- Middle body of a closed servo motor. It holds the stator, joins two end bells and sheds most of 190 W to still air at 40 °C.
- Datum: front end face and axis; Y points to the connector side.
- Stator: steel stack, 100.18 ±0.015 mm across, 114 long, front face at 26. It must stay gripped at 100 °C against 14 N m. Its back has a notch 4 wide, floor at radius 48.4, at 45°, for setting its angle.
- Front bell: spigot 98.96 × 7 with O-ring; four M6 screws reaching 11.5 in, at (53.2, 26) and every 90° from there.
- Rear bell: joint at 166; spigot 99.96 × 7 with O-ring; four M5 screws reaching 10.5 in, at (±53.2, ±26).
- Nameplate, 63 × 28, at 45°, from 90.5 to 153.5.
- Room: 140 mm square. Coolant spray.
- 1,500 a year.

The section can be the same from end to end, so I extrude it in 6063-T6, which conducts well and needs no draft. Each face gets seven grooves 3.6 mm wide at 5.9 pitch, leaving six 2.3 mm fins on a 5 mm wall. Solid ribs 13 mm wide stand beside them, and the bells' screws are tapped in their middle.

The bore is 100 H7, so the stack has at least 0.13 mm of interference. At 100 °C about 0.04 mm is left. Cold, the tightest fit stretches the wall by 0.195%, at most 137 MPa, below the alloy's yield. The front bore is 99 mm, and the 0.5 mm step at 26 stops the stack.

The corners are hollowed to a 27 mm radius and leave 7 mm of wall at 45°. Two M5 holes go through there, under the nameplate: one for a dog point in the notch, one for a cone point behind the stack. Lead-ins of 0.5 mm spare the O-rings.

CAD program (CadQuery, mm):

```python
"""Housing. Z runs to the rear from the motor's mounting face, so the front end face lies at Z = 54.5."""

import math
import cadquery as cq


def quarter_turns(x, y):
    """A point and its three copies around the axis."""
    return [(x, y), (-y, x), (-x, -y), (y, -x)]


FRONT_JOINT = 54.5
REAR_JOINT = 220.5
LEAD_IN = 0.5
HALF = 60.5  # axis to a finned face
RIB_OUT = 32.5  # middle of a face to the outer flank of a rib
HOLLOW_R = 27
GROOVES = 7
FIN_PITCH = 5.9
GROOVE_W = 3.6
TUBE_R = 55
EDGE_R = 0.5
RIB_IN = (GROOVES - 1) / 2 * FIN_PITCH + GROOVE_W / 2
GROOVE_X = [(k - (GROOVES - 1) / 2) * FIN_PITCH for k in range(GROOVES)]
FRONT_BORE = 99
STATOR_BORE = 100
RIB_SCREW = (53.2, 26)
CORNERS = ((1, 1), (-1, 1), (-1, -1), (1, -1))
FRONT_SCREWS = quarter_turns(*RIB_SCREW)
REAR_SCREWS = [(i * RIB_SCREW[0], j * RIB_SCREW[1]) for i, j in CORNERS]
PITCH = {3: 0.5, 4: 0.7, 5: 0.8, 6: 1.0}
TAP_DEPTH = {3: 7.5, 4: 10.5, 5: 12.5, 6: 13.5}
DRILL_PAST = 3  # pitches of drilled hole under a blind thread
LABEL_ANGLE = 45
STACK_FROM = 80.5
SHEET_T = 0.5
SHEETS = 228
STACK_L = SHEETS * SHEET_T
STACK_TO = STACK_FROM + STACK_L
SHRINK_FIT = 0.18  # 0.13 at the least, which grips to 134 C; the housing runs near 100 C
NOTCH = (4, 48.4)  # width and floor: it slides over a dog point in the housing, which clocks the stator as it goes in
DOG_SCREW = (5, 8, 3.5, 2.5)  # ISO 4028: thread, length, the dog's diameter and length
DOG_AT = (NOTCH[1] + 0.3, LABEL_ANGLE, 185)  # radius, angle and station of its point, under the nameplate
STOP_SCREW = (5, 6, 1.2)  # ISO 4027: thread, length, flat of the cone, which wedges the stack against the housing's step
STOP_BEHIND = 1.6  # the stack's rear face to the screw's axis
STOP_AT = ((STATOR_BORE + SHRINK_FIT + STOP_SCREW[2]) / 2 - STOP_BEHIND, LABEL_ANGLE + 4, STACK_TO + STOP_BEHIND)


def turned(points):
    """A solid of revolution from (radius, z) corners."""
    return cq.Workplane("XZ").polyline(points).close().revolve(360, (0, 0, 0), (0, 1, 0))


def tapped(size):
    """A blind tapped hole from z = 0 downward, with the drill's run-on and point."""
    depth = TAP_DEPTH[size]
    core, drilled = (size - PITCH[size]) / 2, depth + DRILL_PAST * PITCH[size]
    return turned([(0, 0), (size / 2, 0), (size / 2, -depth), (core, -depth), (core, -drilled), (0, -drilled - 0.6 * core)])


def blank(half, rib, edge=EDGE_R):
    """The body without its grooves: four faces and four hollow corners."""
    half_chord = (half - rib) / math.sqrt(2)
    sagitta = HOLLOW_R - math.sqrt(HOLLOW_R**2 - half_chord**2)
    mid = (half + rib) / 2 - sagitta / math.sqrt(2)
    outline = cq.Workplane("XY", origin=(0, 0, FRONT_JOINT)).moveTo(half, -rib)
    for b, m, c in zip(quarter_turns(half, rib), quarter_turns(mid, mid), quarter_turns(rib, half)):
        outline = outline.lineTo(*b).threePointArc(m, c)
    return outline.close().extrude(REAR_JOINT - FRONT_JOINT).edges("|Z").fillet(edge)


def comb(tube, tip, width, tip_r, root_r, over=8):
    """The air between the two ribs of the +Y face: grooves down to the tube, round fins that end at tip."""
    corners = []
    for x in GROOVE_X:
        left, right = x - width / 2, x + width / 2
        corners += [(left, tip), *[(u, math.sqrt(tube**2 - u**2)) for u in (left, right)], (right, tip)]
    corners[0] = (corners[0][0], tip + over)
    corners[-1] = (corners[-1][0], tip + over)
    return (
        cq.Workplane("XY", origin=(0, 0, FRONT_JOINT))
        .polyline(corners)
        .close()
        .extrude(REAR_JOINT - FRONT_JOINT)
        .edges("|Z")
        .filter(lambda e: e.Center().y < tip - 0.1)
        .fillet(root_r)
        .edges("|Z")
        .filter(lambda e: abs(e.Center().y - tip) < 1e-4)
        .fillet(tip_r)
    )


def is_rib_edge(edge):
    """Whether a lengthwise edge is the inner edge of a rib's outer face."""
    x, y = abs(edge.Center().x), abs(edge.Center().y)
    return abs(min(x, y) - RIB_IN) < 1e-4 and max(x, y) > HALF - 1e-4


def set_screw_place(r, angle, z):
    """The point of a screw in the housing's wall, with Z pointing outward."""
    c, s = math.cos(math.radians(angle)), math.sin(math.radians(angle))
    return cq.Plane(origin=(r * c, r * s, z), xDir=(0, 0, -1), normal=(c, s, 0))


housing = blank(HALF, RIB_OUT)
air = comb(TUBE_R, HALF, GROOVE_W, EDGE_R, 1)
for k in range(4):
    housing = housing.cut(air.rotate((0, 0, 0), (0, 0, 1), 90 * k))
housing = housing.edges("|Z").filter(is_rib_edge).fillet(EDGE_R)

front, rear = FRONT_BORE / 2, STATOR_BORE / 2  # the step between them stops the stator
housing = housing.cut(turned([(0, FRONT_JOINT), (front + LEAD_IN, FRONT_JOINT), (front, FRONT_JOINT + LEAD_IN), (front, STACK_FROM), (rear, STACK_FROM),
                              (rear, REAR_JOINT - LEAD_IN), (rear + LEAD_IN, REAR_JOINT), (0, REAR_JOINT)]))
for x, y in FRONT_SCREWS:
    housing = housing.cut(tapped(6).rotate((0, 0, 0), (1, 0, 0), 180).translate((x, y, FRONT_JOINT)))
for x, y in REAR_SCREWS:
    housing = housing.cut(tapped(5).translate((x, y, REAR_JOINT)))
for place in (DOG_AT, STOP_AT):
    housing = housing.cut(cq.Workplane(set_screw_place(*place)).circle(DOG_SCREW[0] / 2).extrude(2 * DOG_SCREW[1]))

result = housing
```
